Behind a servo motor's stator, one insulating piece has to cover the winding head, keep wires off the turning shaft and hold a socket board, 35 x 36 x 1.6 mm, onto which plugs are pushed from above. From the stack's rear face, the head with its sensor is 19.2 mm long and 67.3 mm across, the housing's bore is 72 mm, the shaft is 19.5 mm thick and the rear bearing starts at 60 mm, in a metal hub 43 mm across that starts at 59 mm; the board lies from 23.5 to 58.5 mm, its underside 15 mm above the axis. Three 1.8 mm leads run straight back at radii of 26.0, 28.7 and 31.3 mm, at 76, 88 and 100° (90° is up), and two 1.2 mm sensor wires at 30.5 mm and 30°, where the stack also has a notch 4.05 mm wide with its floor at 34.5 mm; expect 700 V, 155 °C at the winding, and 10,000 pieces a year.

Heat and voltage point to PPS with 40% glass, and the many functions to injection moulding. Skirt, tube and rails have 0.55° of draft.

A skirt 71.8 mm across, 1.8 mm thick at its root and 1.35 mm at its tip, slips into the bore and stands between winding and housing. Its end wall is 2 mm thick and leaves 21.5 mm of depth for the head. From there a tube with a 22 mm bore runs back round the shaft, 1.25 mm clear of it, and stops 1.5 mm short of the bearing.

Two rails beside the tube take the board from behind, and end 0.5 mm before the bearing's hub. Their lips lap it by 2 mm on each side at the end wall and 1.7 mm at the open end, above and below, so the push of a plug goes into the lower lips. Glue keeps the board in the rails and the carrier on the stack.

The slot narrows to 1.85 mm by 36.4 mm at the end wall, so that every board goes home. A 1.6 mm board is commonly made to ±10%; at 1.76 mm it still has 0.09 mm of play there, but in a slot that narrows to 1.64 mm it would stick 6 mm short, where the hub is in its way.

The leads pass holes of 2.8 mm and the sensor wires one of 4 mm, all widened on the winding's side for threading. A tooth 3.7 mm wide enters the stack's notch by 2.5 mm, which puts every hole behind its lead.

The model, in FreeCAD:

```python
"""Lead carrier. Its skirt covers the rear winding head, its tube guards the shaft, and its rails hold the socket board.

Z runs back along the shaft's axis, with the stack's rear face at z = -24; Y is up.
"""

import math
import FreeCAD as App
import Part
from FreeCAD import Vector

SEAM_Z = 150
SLOTS, POLES = 18, 6
SLOT_PITCH, COILS = 360 / SLOTS, SLOTS // 2
SHEET_T, SHEETS = 0.5, 160
STACK_Z, STACK_L = 46, SHEETS * SHEET_T
STACK_END = STACK_Z + STACK_L
STATOR_SEAT = 72
PIN_NOTCH = 4.05
PIN_FLOOR = 34.5
COIL_SPAN = 360 / POLES
HEAD_IN = 25.1
HEAD_OUT = 31.9
HEAD_OVER = 6
PHASE_STARTS = (56, 28, 0)  # where each lead leaves its coil's head
STATOR_ANGLE = 20  # brings the three phase starts to the top
BOARD_PLAY_W, BOARD_PLAY_T = 0.4, 0.25  # at the end wall; a 1.6 mm board can be 1.76 mm thick
BOARD_T = 1.6
SOCKET_BOARD_L, SOCKET_BOARD_W, SOCKET_BOARD_Y, SOCKET_BOARD_Z = 35, 36, 15, 17
CARRIER_D, CARRIER_T, SKIRT_T, CARRIER_DRAFT = STATOR_SEAT - 0.2, 2, 1.8, 0.55
CARRIER_FACE, CARRIER_END = SOCKET_BOARD_Z - SOCKET_BOARD_L / 2, SOCKET_BOARD_Z + SOCKET_BOARD_L / 2
GUARD_BORE, GUARD_T, RAIL_LIP, RAIL_T = 22, 1.8, 2, 2.4
LEAD_HOLE, SENSOR_HOLE, SENSOR_WAY = 2.8, 4, (30.5, 10)


def polar(r, angle):
    return r * math.cos(math.radians(angle)), r * math.sin(math.radians(angle))


def slope(angle):
    return math.tan(math.radians(angle))


def cast(contour):
    """The turned solid of a contour of (diameter, z, corner radius)."""
    points = [Vector(d / 2, 0, z) for d, z, r in contour]
    solid = Part.Face(Part.makePolygon(points + points[:1])).revolve(Vector(0, 0, 0), Vector(0, 0, 1), 360)
    for d, z, r in contour:
        if r:
            corner = [e for e in solid.Edges if isinstance(e.Curve, Part.Circle)
                      and abs(e.Curve.Center.z - z) < 1e-4 and abs(e.Curve.Radius - d / 2) < 1e-4]
            solid = solid.makeFillet(r, corner)
    return solid


def drafted(corners, z, height):
    """A prism on a counterclockwise polygon at z, narrowing by the draft toward its far end."""
    inset = abs(height) * slope(CARRIER_DRAFT)
    near = [Vector(x, y, z) for x, y in corners]
    far = []
    for i, corner in enumerate(near):
        a = (corner - near[i - 1]).normalize()
        b = (near[(i + 1) % len(near)] - corner).normalize()
        far.append(corner + (b - a) * (inset / a.cross(b).z) + Vector(0, 0, height))
    return Part.makeLoft([Part.makePolygon(near + near[:1]), Part.makePolygon(far + far[:1])], True, True)


NOTCH_ANGLE = SLOT_PITCH / 2


def bundle_r(angle):
    """A coil's head spirals inward from its first slot, passing outside one neighbour and inside the next."""
    return HEAD_OUT - (HEAD_OUT - HEAD_IN) * (angle + HEAD_OVER) / (COIL_SPAN + 2 * HEAD_OVER)


COIL_PITCH = 360 / COILS
LEADS = [(bundle_r(along), COIL_PITCH * phase + along) for phase, along in enumerate(PHASE_STARTS)]  # radius and angle in the stator

tip, inside, lean = STACK_END - SEAM_Z, CARRIER_FACE - CARRIER_T, 2 * slope(CARRIER_DRAFT)
skirt, guard, half = lean * (CARRIER_FACE - tip), lean * SOCKET_BOARD_L, SOCKET_BOARD_W / 2
below, above = SOCKET_BOARD_Y - RAIL_T, SOCKET_BOARD_Y + BOARD_T + RAIL_T

body = cast([(CARRIER_D - skirt, tip, 0), (CARRIER_D, CARRIER_FACE, 0), (GUARD_BORE + 2 * GUARD_T + guard, CARRIER_FACE, 0),
             (GUARD_BORE + 2 * GUARD_T, CARRIER_END, 0), (GUARD_BORE, CARRIER_END, 0), (GUARD_BORE + guard, inside, 1.5),
             (CARRIER_D - 2 * SKIRT_T, inside, 0.8), (CARRIER_D - 2 * SKIRT_T + skirt, tip, 0)])

rail = drafted([(half - RAIL_LIP, above), (half - RAIL_LIP, below), (11, 4), (12.4, 1), (half + RAIL_T, below + 1), (half + RAIL_T, above)],
               CARRIER_FACE, SOCKET_BOARD_L)
body = body.multiFuse([rail, rail.mirror(Vector(0, 0, 0), Vector(1, 0, 0))]).removeSplitter()

board_x = (SOCKET_BOARD_W + BOARD_PLAY_W + guard) / 2
board_y = (BOARD_T + BOARD_PLAY_T + guard) / 2
middle = SOCKET_BOARD_Y + BOARD_T / 2
board = drafted([(-board_x, middle - board_y), (board_x, middle - board_y), (board_x, middle + board_y), (-board_x, middle + board_y)],
                CARRIER_END, -SOCKET_BOARD_L)
body = body.cut(board).removeSplitter()

# this tooth in the stack's notch clocks it
tooth_w = PIN_NOTCH - 0.35
tooth = Part.makeBox(1, tooth_w, 2.5, Vector(PIN_FLOOR + 0.1, -tooth_w / 2, tip - 2.5))
body = body.fuse(tooth.rotated(Vector(0, 0, 0), Vector(0, 0, 1), STATOR_ANGLE + NOTCH_ANGLE)).removeSplitter()

for (r, angle), d in [*[(lead, LEAD_HOLE) for lead in LEADS], (SENSOR_WAY, SENSOR_HOLE)]:
    body = body.cut(Part.makeCone(d / 2 + 0.4, d / 2, CARRIER_T, Vector(*polar(r, STATOR_ANGLE + angle), inside)))

result = body.removeSplitter()
Part.show(result)
```
